A hydraulic cylinder tilts the head of a glass lifter through a rocker and a pair of links. Design one link of the pair; the yearly need is 300.

- Its two axes are parallel and 183 mm apart.
- Upper end: turns on a 30 mm ground pin, shared with the rocker and the cylinder's rod.
- Lower end: rigid with a 46 mm tube that runs across both links and turns on the head's pin.
- Between the links lies the rod's eye, 53 mm wide. The rockers' inner faces are 54 mm from the middle plane on each side, so each link has about 27 mm of room sideways.
- In work the pair is pulled with about 19 kN. If the head jams while tilting up, the relief valve lets this rise to 66 kN.
- Slow swinging motion, outdoors, greasing not to be relied on.

The link is a tension bar with two different ends, so I cut it from 12 mm S355 plate, which fits the sideways room with plenty to spare.

The upper eye has a 34 mm hole for a thin lined bush on the 30 mm pin, which needs no grease. The lower eye has a 46.4 mm hole, so that the cross tube slides through and is welded to both links. The eyes are 58 and 70 mm across, which leaves about 12 mm of metal beside each hole.

The jammed case governs: 33 kN a link. Beside the holes that is 33 kN over 2 × 12 × 12 mm, 115 MPa. The bar between is 44 mm wide and bowed by 20 mm, and the bow costs strength: 62 MPa of pull plus 33 kN × 20 mm on 3,870 mm³, 170 MPa, makes about 233 MPa. S355 bears that, and normal work asks under a third of it. Fillets of 25 mm blend the bar into the eyes.

The part in FreeCAD (millimetres):

```python
"""Link."""

import math
import FreeCAD as App
import Part
from FreeCAD import Vector

PLATE = 12
LINK = 183
SLEEVE_D = 46
BUSH_OD = {25: 28, 30: 34, 35: 39, 40: 44}
WELD_PLAY = 0.4


length = LINK
bow = -20
width = 44
eyes = (35, 29)
bores = (SLEEVE_D + WELD_PLAY, BUSH_OD[30])
blend = 25

# Middle line of the bar: an arc through both eye centres
radius = ((length / 2) ** 2 + bow ** 2) / (2 * abs(bow))
centre = Vector(bow + radius, length / 2, 0)
half_angle = math.asin(length / 2 / radius)

ends = []
flanks = {1: [], -1: []}
for y, eye, end in zip((0, length), eyes, (-1, 1)):
    eye_centre = Vector(0, y, 0)
    eye_points = []
    blends = []
    # Counterclockwise: outer flank first at the bottom, inner flank first at the top
    for side in (-end, end):
        # Blend arc, tangent to the eye and to this flank of the bar
        reach = radius + side * (width / 2 + blend)
        turn = half_angle - math.acos(
            (radius ** 2 + reach ** 2 - (eye + blend) ** 2) / (2 * radius * reach)
        )
        direction = Vector(-math.cos(turn), end * math.sin(turn), 0)
        blend_centre = centre + direction * reach
        on_flank = centre + direction * (radius + side * width / 2)
        on_eye = eye_centre + (blend_centre - eye_centre) * (eye / (eye + blend))
        to_middle = (on_flank + on_eye) * 0.5 - blend_centre
        on_blend = blend_centre + to_middle * (blend / to_middle.Length)
        blends.append(Part.Arc(on_flank, on_blend, on_eye).toShape())
        flanks[side].append(on_flank)
        eye_points.append(on_eye)
    tip = Vector(0, y + end * eye, 0)
    eye_arc = Part.Arc(eye_points[0], tip, eye_points[1]).toShape()
    ends.append([blends[0], eye_arc, blends[1]])

sides = {}
for side, (start, finish) in flanks.items():
    middle = Vector(bow - side * width / 2, length / 2, 0)
    sides[side] = Part.Arc(start, middle, finish).toShape()

outline = Part.Wire(ends[0] + [sides[-1]] + ends[1] + [sides[1]])
bar = Part.Face(outline).extrude(Vector(0, 0, PLATE))

for y, bore in zip((0, length), bores):
    bar = bar.cut(Part.makeCylinder(bore / 2, PLATE + 2, Vector(0, y, -1)))

result = bar
Part.show(result)
```
